A flat cover closes a hose reel's chain case. To slide in past the reel's shaft it has a slot, 56 mm wide, which runs from the shaft's axis to the cover's edge 80 mm away and ends in a half circle round the axis. This piece must shut that slot after the cover is fitted, so that no finger gets to the chain. A 45 mm hub turns in the slot's round end, and the chain runs about 8 mm behind the cover's outer face. M4 nuts sit in the cover 64 mm from the axis toward the open edge, 44 mm each side of the slot's middle. The drum leaves some 20 mm of room outside. Spray and washing water reach it; 100 are needed a year.

The flap only has to bridge a slot, so it is a flat plate on the cover's outer face, held by two screws and easily removed for the chain. I cut it by laser from 1.9 mm S235 and powder coat it.

It is 108 mm across, which laps the 56 mm slot by 26 mm on each side and takes in the screws. It runs from the cover's edge to the shaft's axis. There a half circle of 56 mm continues the slot's round end, so the hub turns in a full round opening with a gap of 5.5 mm, too narrow for a finger. Tensioning the chain can move the hub 3 mm off centre. The gap then opens to 8.5 mm on one side, which lets a finger in: ISO 13857 asks for 80 mm between such a slot and the danger, and the chain is only about 10 mm away. A fixed flap can't close this gap, since the hub needs the room to move. So I ask the hub's designer for a split collar of 45 mm bore, 70 mm outside and 10 mm wide, clamped 2 mm off the flap's face on the hub, which stands 14 mm out of the flap. It comes in two halves and goes on last, over the hub's set screw. It moves with the hub and still laps the opening by 4 mm at the end of the take-up; flap and collar together take 14 mm of the room beside the drum. On the half of the opening that the flap doesn't reach, the cover's face lies 1.9 mm further back, so the slit under the collar is 3.9 mm there, still too narrow for a fingertip. The 2 mm must be checked after each tensioning. Until the hub has this collar, the flap doesn't keep fingers out once the hub has moved, so the reel mustn't run without it. The model below holds only the flap, since the collar belongs to the hub. The flap's thickness sets the opening's face about 10 mm from the chain.

The holes are 4.5 mm for M4, and the outer corners are rounded to 4 mm. Plate and low screw heads together stay well inside the room beside the drum.

The part in CadQuery (millimetres):

```python
"""Cover flap. Shuts the cover's slot, so that no finger gets to the chain."""

import cadquery as cq

T2 = 1.9
CLEAR = {3: 3.4, 4: 4.5, 5: 5.5, 6: 6.6, 8: 9, 10: 11, 12: 13.5}
COLUMN_W = 160
COVER_SLOT = 56
FLAP_HALF, FLAP_SCREWS = 54, [(-64, -44), (-64, 44)]


flap = (
    cq.Workplane("XY")
    .moveTo(-COLUMN_W / 4, 0)
    .rect(COLUMN_W / 2, 2 * FLAP_HALF)
    .extrude(T2)
    .edges("|Z")
    .fillet(4)
    .faces(">Z")
    .workplane(origin=(0, 0, T2))
    .hole(COVER_SLOT)  # the hub needs a collar, 70 across, to lap this opening
    .pushPoints(FLAP_SCREWS)
    .hole(CLEAR[4])
)

result = flap
```
